This robot link carries the wrist and houses its two motors. Distances are from the wrist centre. At 330 behind, it bolts to the roll reducer's output: Ø62 pilot, eight M4 on Ø46, one Ø4 dowel. A fixed finger there, on top at zero, sweeps radius 37.7 to 45.7, reaches 10 mm into the link and must be stopped at ±161°, from up to 10 J, by a Ø8 × 28 pin in a Ø20 × 10 sleeve. Cables and air lines come through the hollow reducer in a tube, whose Ø38 × 3 collar lies in the link's root. The wrist barrel is Ø84 and 71 wide; its Ø74 nose bends ±120°. It hangs on one side from a reducer (body Ø56, flange Ø70 × 5, eight M3 on Ø62), on the other in a 50 × 65 × 7 bearing. Crosswise motors, 93 and 85 long plus 18 of shaft, lie 192 and 114 behind, with belts to the wrist 53 to each side. Domed covers seat 49 to each side. On top are a user socket and two air unions. Worst load: 140 N, 200 ahead. IP54; 300 a year.

With its shaft, each motor is longer than the 98 mm between the cover seats, so the middle is a room open on both sides. I sand-cast it in A356 round two cores, one for that room and one for the fork's gap, then mill and paint it. The walls are about 6 mm thick in the middle and 9 mm at the rims that take the cover screws.

The cheeks stand 74 mm apart at their hubs, for the 71 mm barrel, and 77 mm apart behind them, so the Ø74 nose swings in with 1.5 mm a side. The reducer and the bearing sit in bores in the two cheeks. Milled ledges take the motors' brackets, where the belts are tensioned.

At the root the load bends with 140 × 0.53 = 74 N m, which adds about 0.8 kN to the worst M4 screw. Those screws go in from the front, through a Ø54 hole between the cheeks: circle and heads need 53 mm. A barbed plug then closes that hole, as IP54 needs. A ring groove in the root face clears the finger and holds its stop pin.

The model, in build123d:

```python
"""Forearm fork."""

import math
from collections import namedtuple
from functools import cache
from build123d import *

FOREARM = 425
PX, NX, PY, NY, PZ, NZ = (Vector(v) for v in ((1, 0, 0), (-1, 0, 0), (0, 1, 0), (0, -1, 0), (0, 0, 1), (0, 0, -1)))
DRAFT = 1.1
STOCK = 2.5
LEAD_IN = 0.5
GAP = 1
PRESS = 0.02
MARK_WIDTH, MARK_LENGTH = 2, 9.5  # the zero marks are as wide as the cutter
PITCH = {3: 0.5, 4: 0.7, 5: 0.8, 6: 1, 8: 1.25, 10: 1.5, 12: 1, 16: 1.5, 20: 1.5}
CLEAR = {3: 3.4, 4: 4.5, 5: 5.5, 6: 6.6, 8: 9, 10: 11}
HEAD = {3: 5.5, 4: 7, 5: 8.5, 6: 10, 8: 13, 10: 16}
Reducer = namedtuple("Reducer", "od flange pcd n m sunk body out_z out_d out_pcd out_n out_m pilot pilot_length shaft shaft_end bore dowel")
R4 = Reducer(95, 8, 84, 12, 3, False, 74, 19, 62, 46, 8, 4, 74, 25.5, 26, -31.5, 21, 4)  # size 20, hollow
R5 = Reducer(70, 5, 62, 8, 3, 2 / 3, 56, 25, 40, 24, 6, 4, 0, 0, 8, -11, 0, 4)  # size 20, flat; its screws are sunk by two thirds of a head, to lie under the gasket
R6 = Reducer(74, 6, 65, 8, 3, True, 56, 33, 44, 31.5, 6, 3, 32, 24, 8, -40, 0, 5)  # size 14
OUTPUT_PILOT = 2
O_RING_LEAD = 2
DOWEL_DEPTH = 5
J5_DOWEL, J5_DOWEL_ANGLE = (3, 10), 157.5  # through the J5 case's flange, between two screws
UNION_M = 12
COLLAR_THICK = 3
BARREL_R = 56
BARREL_FRONT = -94
J4_GROOVE = (10, 11)
J4_PIN_R, J4_PIN, J4_SLEEVE = 43, (8, 28), (20, 10)
TUBE4_COLLAR = 38
ROOT_X = FOREARM + BARREL_FRONT - GAP
WRIST_R = 42
NOSE_R = 37
FLANK_R, FLANK_X, HAUNCH_R, TAIL_X, TAIL_R, ROOT_CONE = 800, 149, 110, 298, 26, (235, 288)
FORK_CROWN = ((0, -3.6), (26, -2.3), (51.5, 0))  # y, inset
CHEEK_INNER, CHEEK_OUTER, CROTCH_X = 37, 49, 72
CHEEK_HUB_R, GAP_HALF = 44, NOSE_R + 1.5  # behind their hubs the cheeks stand back, so that the nose swings in between them
COVER_INSIDE = ((0, 9, 280), (5.5, 10.5, 262), (10.5, 16, 226))
COVER_SCREW_X = (38, 154, 253)
COVER_SCREW_INSET = 5
FORK_ROOM = ((0, 2.5), (25, 4), (36, 9), (60, 9))  # y, inset
CROTCH_WALL = 8
ROOT_WALL_X = 314
ROOT_WAY = 33
ROOT_SEAT = 55
ACCESS_D = 54
TROUGH_Y = 47
OUTLET_Z, SOCKET_X, UNION_X, UNION_Y = 58.5, 252, 230, 10
OUTLET_PAD_X, OUTLET_PAD_HALF = (UNION_X - 10, SOCKET_X + 13), UNION_Y + 10
R5_Y = 47.5
LEDGE_Y = 41
BRACKET_HOLES = (30, 76)
J5_ROOM = R5.od + 0.6  # for the reducer's flange
NOSE_SCREW_R = J5_ROOM / 2 + 3  # the covers' foremost screw keeps a wall to that room
FORK_EARTH = (240, -31)
RING_BEARING = (50, 65, 7)
RING_Y = 38.5
FLANGE_FIXING = (72, 108, 162, 198, 252, 288)
BELT_PITCH = 3
WRIST_PULLEY_TEETH = 30
J5_BELT_TEETH = 158
J6_BELT_TEETH = 106
MOTOR5_X = (J5_BELT_TEETH - WRIST_PULLEY_TEETH) * BELT_PITCH / 2
MOTOR6_X = (J6_BELT_TEETH - WRIST_PULLEY_TEETH) * BELT_PITCH / 2


def frame(at, out):
    """The plane at a point whose z looks along out."""
    return Plane(Vector(at), x_dir=PY if abs(out.X) > 0.5 else PX, z_dir=out)


def polar(r, angle):
    return r * math.cos(math.radians(angle)), r * math.sin(math.radians(angle))


def ring(at, out, pcd, n, start=0):
    """Points on a bolt circle; n is a count or a list of angles."""
    angles = [start + 360 * k / n for k in range(n)] if isinstance(n, int) else n
    return [frame(at, out).from_local_coords(polar(pcd / 2, a)) for a in angles]


def grid(at, out, across, along):
    return [frame(at, out).from_local_coords((i * across / 2, j * along / 2)) for i, j in ((1, 1), (-1, 1), (-1, -1), (1, -1))]


def polygon(*points, radius=0):
    with BuildSketch() as sketch:
        with BuildLine():
            Polyline(*points, close=True)
        make_face()
        if radius:
            fillet(sketch.vertices(), radius)
    face = sketch.sketch.face()
    return face if face.normal_at().Z > 0 else -face


def rectangle(x0, y0, x1, y1, radius=0):
    return polygon((x0, y0), (x1, y0), (x1, y1), (x0, y1), radius=radius)


def tangent_centre(length, r1, r2, radius, side):
    """Centre of the arc that touches circles at the origin and at (length, 0) on that side; a negative radius is a hollow flank."""
    a, b = abs(radius - r1), abs(radius - r2)
    u = (length ** 2 + a * a - b * b) / (2 * length)
    return Vector(u, -side * math.copysign(math.sqrt(a * a - u * u), radius))


def prism(outline, y0, y1, taper=0):
    """An outline in x and z, drawn from y0 to y1 and narrowing by the taper."""
    with BuildPart() as part:
        extrude(Plane.XZ.offset(-y0) * outline, amount=abs(y1 - y0), dir=PY if y1 > y0 else NY, taper=taper)
    return part.part


def drafted(outline, near, far, taper=DRAFT):
    """An outline in x and z on the parting plane, drawn both ways with draft."""
    with BuildPart() as part:
        add([prism(outline, 0, near, taper), prism(outline, 0, far, taper)])
    return part.part


def turned(*points, at=(0, 0, 0), out=PZ):
    """A solid of revolution from (radius, height) points."""
    with BuildPart() as part:
        revolve(Plane.XZ * polygon(*points), Axis.Z)
    return frame(at, out) * part.part


def rod(d, z0, z1, at=(0, 0, 0), out=PZ, bore=0):
    return turned((bore / 2, z0), (d / 2, z0), (d / 2, z1), (bore / 2, z1), at=at, out=out)


Cut = namedtuple("Cut", "name kind at out size depth m head cored side turn", defaults=(0, None, 0, None, 0))


def tapped(name, at, out, m, depth, through=False):
    return Cut(name, "tap through" if through else "tap", at, out, round(m - PITCH[m] + 0.04, 1), depth, m)


def clearance(name, at, out, m, depth, sunk=0):
    return Cut(name, "drill", at, out, CLEAR[m], depth, m, (HEAD[m] + (0.5 if m == 3 else 1), sunk) if sunk else None)


def reamed(name, at, out, d, depth):
    return Cut(name, "ream", at, out, d, depth)


def seat(name, at, out, d, depth, cored=0, sealed=False):
    """An H7 bore with a lead-in; cored is what is open before it is cut. An O-ring's lead-in is long, at the cutter's 30 degrees"""
    return Cut(name, "seat", [Vector(at)], out, d, depth, cored=cored, head=(O_RING_LEAD, 30) if sealed else (LEAD_IN, 45))


def groove(name, at, out, r, width, depth, angles=None):
    """Round a centre, at that mean radius: all round, or between two angles."""
    return Cut(name, "groove", [Vector(at)], out, (r, width, angles), depth)


def pocket(name, at, out, d, depth, cored=0):
    return Cut(name, "pocket", at if isinstance(at, list) else [Vector(at)], out, d, depth, cored=cored)


def recess(name, at, out, across, along, corner, depth, turn=0):
    return Cut(name, "recess", at if isinstance(at, list) else [Vector(at)], out, (across, along, corner), depth, turn=turn)


def mark(name, centre, out, side, r):
    """A zero mark: a half-round notch that runs back from a joint's face, r from its centre."""
    return Cut(name, "mark", [Vector(centre) + side * r], out, MARK_WIDTH, MARK_LENGTH, side=side)


def drill_depth(cut):
    """How deep a blind hole has its full drilled diameter."""
    return cut.depth + (2 * PITCH[cut.m] if cut.kind == "tap" else 1.5)


def cutter(cut):
    """What one feature takes away, with its mouth at the origin."""
    if cut.kind in ("recess", "face"):
        across, along, corner = cut.size
        with BuildPart() as tool:
            with BuildSketch():
                if 2 * corner >= min(across, along):
                    SlotOverall(max(across, along), min(across, along), rotation=90 * (along > across))
                elif corner:
                    RectangleRounded(across, along, corner)
                else:
                    Rectangle(across, along)
            extrude(amount=-cut.depth)
        return tool.part
    if cut.kind == "groove":
        r, width, angles = cut.size
        if not angles:
            return rod(2 * r + width, -cut.depth, 0, bore=2 * r - width)
        with BuildPart() as tool:
            with BuildSketch():
                SlotArc(Edge.make_circle(r, Plane.XY, *angles), width)
            extrude(amount=cut.depth, dir=NZ)
        return tool.part
    r, z = cut.size / 2, -cut.depth
    if cut.kind in ("tap", "ream"):
        wide, core, end = (cut.m / 2, r, -drill_depth(cut)) if cut.kind == "tap" else (r, r - 0.1, -drill_depth(cut))
        wall = [(wide, 0), (wide, z), (core, z), (core, end), (0, end - 0.364 * core)]
    elif cut.kind == "tap through":
        wall = [(cut.m / 2, 0), (cut.m / 2, z), (0, z)]
    elif cut.kind == "countersink":
        wall = [(1.12 * cut.m + 0.05, 0), (r, r - 1.12 * cut.m - 0.05), (r, z), (0, z)]
    elif cut.kind == "seat":
        wall = [(r + cut.head[0] * math.tan(math.radians(cut.head[1])), 0), (r, -cut.head[0]), (r, z), (0, z)]
    elif cut.kind == "ring":
        return rod(cut.size, z, 0, bore=cut.cored)
    elif cut.head:
        wall = [(cut.head[0] / 2, 0), (cut.head[0] / 2, -cut.head[1]), (r, -cut.head[1]), (r, z), (0, z)]
    else:
        wall = [(r, 0), (r, z), (0, z)]
    return turned((0, 0), *wall)


def machine(*cuts):
    """Takes the features out of the part that is being built."""
    for cut in cuts:
        tool = Rot(0, 0, cut.turn) * cutter(cut)
        add([frame(at, cut.out) * tool for at in cut.at], mode=Mode.SUBTRACT)


def flange_ring(r, at, out):
    return ring(at, out, r.pcd, r.n, 0 if r is R5 else 180 / r.n)


def output_ring(r, at, out):
    return ring(at, out, r.out_pcd, FLANGE_FIXING) if r is R6 else ring(at, out, r.out_pcd, r.out_n, 0 if r.out_n == 6 else 22.5)


def output_dowels(r, at, out):
    """Between the output's screws."""
    return ring(at, out, r.out_pcd, (90, 270) if r is R5 else (0,))


def on_arm(points, y):
    return [Vector(x, y, z) for x, z in points]


FLANK_CENTRE = Vector(FLANK_X, -math.sqrt((FLANK_R - WRIST_R) ** 2 - FLANK_X ** 2))


def forearm_arcs(inset=0, tail=TAIL_X):
    """Nose, flank, haunch and tail of the oval's upper half: start, end, centre and radius of each."""
    way = Vector(tail, 0) - FLANK_CENTRE
    centre = tangent_centre(way.length, FLANK_R, TAIL_R, HAUNCH_R, -1)
    haunch = FLANK_CENTRE + way.normalized() * centre.X + PZ.cross(way.normalized()) * centre.Y
    circles = [(Vector(), WRIST_R - inset), (FLANK_CENTRE, FLANK_R - inset), (haunch, HAUNCH_R - inset), (Vector(tail, 0), TAIL_R - inset)]
    meets = [a + (b - a) * (ra / (ra - rb)) for (a, ra), (b, rb) in zip(circles, circles[1:])]
    points = [Vector(inset - WRIST_R, 0), *meets, Vector(tail + TAIL_R - inset, 0)]
    return [(start, end, *circle) for start, end, circle in zip(points, points[1:], circles)]


def forearm_outline(inset=0, tail=TAIL_X):
    """The oval of the side covers, in x and z."""
    nose, flank, haunch, tip = forearm_arcs(inset, tail)
    below = lambda p: Vector(p.X, -p.Y)
    with BuildSketch() as oval:
        with BuildLine():
            ThreePointArc(nose[1], nose[0], below(nose[1]))
            ThreePointArc(tip[0], tip[1], below(tip[0]))
            for start, end, _, radius in (flank, haunch):
                RadiusArc(start, end, radius)
                RadiusArc(below(start), below(end), -radius)
        make_face()
    face = oval.sketch.face()
    return face if face.normal_at().Z > 0 else -face


def across_fork(rows, tail=TAIL_X, ruled=False):
    """A body through ovals at (y, inset), the same to both sides."""
    with BuildPart() as body:
        loft([Plane.XZ.offset(y) * forearm_outline(inset, tail) for y, inset in rows], ruled=ruled)
        mirror(about=Plane.XZ)
    return body.part


def cover_screws(y):
    height = lambda x: FLANK_CENTRE.Y + math.sqrt((FLANK_R - COVER_SCREW_INSET) ** 2 - (x - FLANK_CENTRE.X) ** 2)
    return [Vector(-NOSE_SCREW_R, y, 0), *[Vector(x, y, side * height(x)) for x in COVER_SCREW_X for side in (1, -1)]]


def ledge_screws(x, side, y=LEDGE_Y):
    return grid((x, side * y, 0), PY, *BRACKET_HOLES)


J5_WEB = R5_Y - R5.flange - CHEEK_INNER
SIDES = ((1, PY, MOTOR5_X), (-1, NY, MOTOR6_X))  # the far cheek drives J5, the near one J6
FOREARM_CUTS = [
    *[cut for side, out, x in SIDES for cut in (
        tapped("cover screws", cover_screws(side * CHEEK_OUTER), out, 3, 7),
        recess("belt trough", (45, side * CHEEK_OUTER, 0), out, 90, 40, 9, CHEEK_OUTER - TROUGH_Y),
        recess("bracket ledges", (x, side * CHEEK_OUTER, 0), out, BRACKET_HOLES[0] + 22, BRACKET_HOLES[1] + 13, 5.5, CHEEK_OUTER - LEDGE_Y),
        tapped("bracket screws", ledge_screws(x, side), out, 4, 10))],
    pocket("J5 flange room", (0, CHEEK_OUTER, 0), PY, J5_ROOM, CHEEK_OUTER - R5_Y + R5.flange),
    seat("J5 reducer pilot", (0, R5_Y - R5.flange, 0), PY, R5.body, J5_WEB + 1.5),
    tapped("J5 flange screws", flange_ring(R5, (0, R5_Y - R5.flange, 0), PY), PY, R5.m, J5_WEB + 0.5, True),
    reamed("J5 case dowel", ring((0, R5_Y - R5.flange, 0), PY, R5.pcd, (J5_DOWEL_ANGLE,)), PY, J5_DOWEL[0], J5_WEB + 0.5),
    seat("wrist bearing", (0, -CHEEK_OUTER, 0), NY, RING_BEARING[1] - 2 * PRESS, CHEEK_OUTER - RING_Y),
    pocket("bearing shoulder", (0, -RING_Y, 0), NY, RING_BEARING[1] - 4, RING_Y - CHEEK_INNER + 1.5),
    pocket("earth seat", on_arm([FORK_EARTH], -CHEEK_OUTER), NY, 14, CHEEK_OUTER - LEDGE_Y),
    tapped("earth screw", on_arm([FORK_EARTH], -LEDGE_Y), NY, 4, 9),
    mark("J5 zero", (0, CHEEK_OUTER, 0), PY, PZ, WRIST_R + 1.3),
    mark("J4 zero", (ROOT_X, 0, 0), PX, NY, BARREL_R),
    pocket("root face", (ROOT_X + 4, 0, 0), PX, 2 * BARREL_R + 6, 4),
    seat("J4 output pilot", (ROOT_X, 0, 0), PX, R4.out_d, OUTPUT_PILOT),
    seat("cable tube seat", (ROOT_X - OUTPUT_PILOT, 0, 0), PX, TUBE4_COLLAR, COLLAR_THICK),
    pocket("cable way", (ROOT_X - OUTPUT_PILOT - COLLAR_THICK, 0, 0), PX, ROOT_WAY, 14),
    clearance("J4 output screws", output_ring(R4, (ROOT_X - OUTPUT_PILOT, 0, 0), PX), PX, R4.out_m, 17),
    reamed("J4 output dowel", output_dowels(R4, (ROOT_X - OUTPUT_PILOT, 0, 0), PX), PX, R4.dowel, DOWEL_DEPTH + 1),
    groove("J4 stop groove", (ROOT_X, 0, 0), PX, R4.pcd / 2, *J4_GROOVE),
    Cut("sleeve room", "flat drill", [Vector(ROOT_X, 0, -J4_PIN_R)], PX, J4_SLEEVE[0], J4_GROOVE[1]),
    reamed("J4 stop pin", [Vector(ROOT_X - J4_GROOVE[1], 0, -J4_PIN_R)], PX, J4_PIN[0] - PRESS, J4_PIN[1] - J4_GROOVE[1] + 0.5),
    Cut("screw seat", "back face", [Vector(ROOT_WALL_X, 0, 0)], PX, ROOT_SEAT, 4),
    Cut("driver way", "flat drill", [Vector(CROTCH_X - 1, 0, 0)], NX, ACCESS_D, CROTCH_WALL + 2),
    recess("outlet pad", ((SOCKET_X + UNION_X) / 2 + 1, 0, OUTLET_Z + 4), PZ, 56, 52, 9, 4),
    tapped("user socket", [Vector(SOCKET_X, 0, OUTLET_Z)], PZ, 16, 20, True),
    tapped("air unions", [Vector(UNION_X, side * UNION_Y, OUTLET_Z) for side in (1, -1)], PZ, UNION_M, 17, True)]


@cache
def forearm_blank():
    """The outside as cast."""
    with BuildPart() as blank:
        add(turned((0, ROOT_CONE[0]), (48, ROOT_CONE[0]), (BARREL_R, ROOT_CONE[1]), (BARREL_R, ROOT_X + 10), (0, ROOT_X + 10), out=PX))
        add(drafted(rectangle(200, -70, ROOT_X + STOCK + 1, 70), -60, 60), mode=Mode.INTERSECT)
        add(across_fork(FORK_CROWN))
        add(drafted(rectangle(OUTLET_PAD_X[0], 40, OUTLET_PAD_X[1], OUTLET_Z + STOCK, 3), -OUTLET_PAD_HALF, OUTLET_PAD_HALF))  # outlet pad
    return blank.part


@cache
def forearm_room():
    """The cored motor room, open under both covers."""
    with BuildPart() as room:
        add(across_fork(FORK_ROOM, COVER_INSIDE[0][2], ruled=True))
        add(prism(rectangle(CROTCH_X + CROTCH_WALL, -70, ROOT_X, 70), -70, 70), mode=Mode.INTERSECT)
        add(turned((0, ROOT_CONE[0]), (38, ROOT_CONE[0]), (43, ROOT_CONE[1]), (30, ROOT_WALL_X - 2), (0, ROOT_WALL_X - 2), out=PX))
        for side, _, x in SIDES:  # bosses that carry the motor brackets
            for at in ledge_screws(x, side):
                boss = rectangle(at.X - 5.5, at.Z - math.copysign(5.5, at.Z), at.X + 5.5, at.Z + math.copysign(20, at.Z), 5)
                add(prism(boss, side * (LEDGE_Y - 16), side * (LEDGE_Y + STOCK)), mode=Mode.SUBTRACT)
        x, z = FORK_EARTH
        add(prism(rectangle(x - 5.5, z - 24, x + 5.5, z + 5.5, 5), 16 - LEDGE_Y, -LEDGE_Y - STOCK), mode=Mode.SUBTRACT)  # earth boss
    return room.part


@cache
def fork_gap():
    """The cored gap between the cheeks."""
    with BuildPart() as gap:
        extrude(rectangle(-WRIST_R - 20, -GAP_HALF, CROTCH_X, GAP_HALF, 8), amount=70, both=True)
        add([rod(2 * CHEEK_HUB_R, CHEEK_INNER, GAP_HALF, out=out) for _, out, _ in SIDES], mode=Mode.SUBTRACT)
    return gap.part


with BuildPart() as fork:
    add(forearm_blank())
    add([forearm_room(), fork_gap()], mode=Mode.SUBTRACT)
    for side, _, _ in SIDES:  # lands for the covers
        add(prism(forearm_outline(-1), side * CHEEK_OUTER, side * 60), mode=Mode.SUBTRACT)
    machine(*FOREARM_CUTS)

result = fork.part
```
